In a model-aircraft servo's gear train this gear sits on the short pin, directly over the motor. It turns at about 610 rpm. Heights in mm, from the top of the fixed boss that it rides on.

- Pin 1.0 mm; boss 2.1 mm across. The boss stands on a fixed hood, 4.8 mm across and 0.3 mm off centre, whose top is at −0.2.
- Driver: nylon pinion, 8 teeth, module 0.3, 20°, shift 0.45, tip radius 1.61, from −0.95 to 1.0, centres 6.4. The driver's hub lies below −0.95. Reduction 34:8.
- Driven: acetal wheel, 25 teeth, module 0.4, 25°, tip radius 5.27, from 1.1 to 4.05, centres 6.4. Reduction 25:7.
- The cover limits it at 4.55.
- 0.036 N m at stall, 26 N at the driven teeth. Greased, damp air, up to 60 °C.
- Yearly need: 100,000.

With its driver below and its driven wheel just above, the large wheel has only a thin slot to run in. It spans −0.65 to 0.8, which leaves 0.3 mm over the driver's hub and 0.3 mm under the driven wheel.

That puts its underside lower than the hood's top. I cut a 5.9 mm recess, 0.65 mm deep, into the wheel so that it drops over the hood, and the recess's ceiling rides on the boss. A 0.8 mm web remains there, and the rim keeps its full 1.45 mm of tooth width.

The pinion above has 7 teeth and a tip radius of 1.86 mm. It carries 26 N at stall, which I estimate at 58 MPa in the tooth root if one tooth takes it all at its tip. Unfilled acetal homopolymer yields at 67 MPa at 23 °C, but at only about 50 at 60 °C. The contact ratio is 1.18, so two teeth share the load at the tip, and one is alone only out to a radius of 1.71 mm. There the force across the tooth is 23 N, 0.49 mm above a root section 0.71 mm thick and 2.95 mm wide: 6 × 23 × 0.49 / (2.95 × 0.71²) = 45 MPa. That leaves only about a tenth in hand at a hot stall, so the first mouldings must be stalled at 60 °C before the gear is released. Damp nylon, at 50 when cool and far less when hot, would not do.

It is injection moulded in one piece, gated at three dimples in the rim's underside. The height of 5 mm leaves 0.2 mm of end play below the cover.

The part in build123d (millimetres):

```python
"""Second gear. z = 0 is the wheel's underside, 0.65 below the top of the boss that the gear rides on.
GEAR_2_Z, GEAR_2_TOP and HOOD_BOSS_TOP are heights in the servo."""

from collections import namedtuple
from math import acos, cos, pi, radians, sin, tan
from build123d import *

LEAD_IN = 0.3
EDGE = 0.1  # small chamfers
Stage = namedtuple("Stage", "centres module angle pinion wheel shift pinion_tip wheel_tip backlash clearance toward")
STAGE_2 = Stage(6.4, 0.3, 20, 8, 34, 0.45, 1.61, 5.35, 0.03, 0.16, 0)
STAGE_3 = Stage(STAGE_2.centres, 0.4, 25, 7, 25, 0.2, 1.86, 5.27, 0.04, 0.16, 180)
GEAR_2_Z, GEAR_2_FACE, GEAR_2_TOP, GEAR_2_RECESS_D = 16.45, 1.45, 21.45, 5.9
THRUST_D, THRUST_H, TOOTH_LEAD_IN = 1.9, 0.1, 0.2  # collar and chamfer on each compound gear's pinion
DIMPLES, DIMPLE_D, DIMPLE_DEPTH = 3, 1.1, 0.3  # for the stubs of each gear's gates
GEAR_2_GATE_R = 3.8
SHORT_PIN_D = 1.0
GEAR_PLAY = 0.04
HOOD_BOSS_TOP = 17.1
ON_BASE = (Align.CENTER, Align.CENTER, Align.MIN)


def polar(r, angle):
    return (r * cos(angle), r * sin(angle))


def involute(angle):
    return tan(angle) - angle


def base_radius(stage, teeth):
    return stage.module * teeth / 2 * cos(radians(stage.angle))


def pinion_spread(stage):
    """Half the angle of a pinion's tooth on its base circle."""
    return (pi / 2 + 2 * stage.shift * tan(radians(stage.angle))) / stage.pinion + involute(radians(stage.angle))


def wheel_spread(stage):
    teeth = stage.pinion + stage.wheel
    working_angle = acos(base_radius(stage, teeth) / stage.centres)
    return (pi + teeth * (involute(working_angle) - stage.backlash / stage.centres / 2) - stage.pinion * pinion_spread(stage)) / stage.wheel


def gear_outline(stage, teeth, spread, tip, mating_tip, first):
    """Involute spur teeth, each root one arc that is tangent to both flanks; the first tooth stands at that angle."""
    base, pitch = base_radius(stage, teeth), 2 * pi / teeth
    slope = lambda r: acos(min(base / r, 1))
    half = lambda r: spread - involute(slope(r))
    gap = lambda r: pitch / 2 - half(r)
    root = lambda r: r * (cos(slope(r)) - sin(gap(r))) / cos(slope(r) + gap(r))
    foot = tip
    while root(foot) > stage.centres - mating_tip - stage.clearance * stage.module:
        foot -= 0.002
    flank = [base / cos(slope(foot) + k * (slope(tip) - slope(foot)) / 4) for k in range(5)]
    flank[0] = foot
    with BuildSketch() as outline:
        with BuildLine():
            for k in range(teeth):
                middle = radians(first) + k * pitch
                for side in (-1, 1):
                    for radii in (flank[:3], flank[2:]):
                        ThreePointArc(*[polar(r, middle + side * half(r)) for r in radii])
                Line(polar(tip, middle - half(tip)), polar(tip, middle + half(tip)))
                ThreePointArc(polar(foot, middle + half(foot)), polar(root(foot), middle + pitch / 2), polar(foot, middle + pitch - half(foot)))
        make_face()
    return outline.sketch


def pinion_outline(stage):
    return gear_outline(stage, stage.pinion, pinion_spread(stage), stage.pinion_tip, stage.wheel_tip, stage.toward)


def wheel_outline(stage):
    return gear_outline(stage, stage.wheel, wheel_spread(stage), stage.wheel_tip, stage.pinion_tip, stage.toward + 180 + 180 / stage.wheel)


def socket(d, depth, lead_in=LEAD_IN / 2):
    """The room of a flat-bottomed hole with a lead-in, from z = 0 upward."""
    with BuildPart() as room:
        with BuildSketch(Plane.XZ):
            Polygon((0, 0), (d / 2 + lead_in, 0), (d / 2, lead_in), (d / 2, depth), (0, depth), align=None)
        revolve(axis=Axis.Z)
    return room.part


wheel = STAGE_2
face = GEAR_2_FACE
pinion = STAGE_3
height = GEAR_2_TOP - GEAR_2_Z
pin_d = SHORT_PIN_D
gate_r = GEAR_2_GATE_R
hub = None
recess = (GEAR_2_RECESS_D, HOOD_BOSS_TOP - GEAR_2_Z)

tip, top = pinion.pinion_tip, height - THRUST_H
with BuildPart() as gear:
    extrude(pinion_outline(pinion), amount=top)
    with BuildSketch(Plane.XZ):
        Polygon((tip + EDGE, top), (tip + EDGE, top - TOOTH_LEAD_IN - EDGE), (tip - TOOTH_LEAD_IN, top), align=None)
    revolve(axis=Axis.Z, mode=Mode.SUBTRACT)
    Cylinder(THRUST_D / 2, height, align=ON_BASE)
    extrude(wheel_outline(wheel), amount=face)
    if hub:
        Cylinder(hub[0] / 2, hub[1], align=ON_BASE)
    if recess:
        Cylinder(recess[0] / 2, recess[1], align=ON_BASE, mode=Mode.SUBTRACT)
    with Locations((0, 0, recess[1] if recess else 0)):
        add(socket(pin_d + GEAR_PLAY, height, EDGE), mode=Mode.SUBTRACT)
    with PolarLocations(gate_r, DIMPLES):
        Cylinder(DIMPLE_D / 2, DIMPLE_DEPTH, align=ON_BASE, mode=Mode.SUBTRACT)

result = gear.part
```
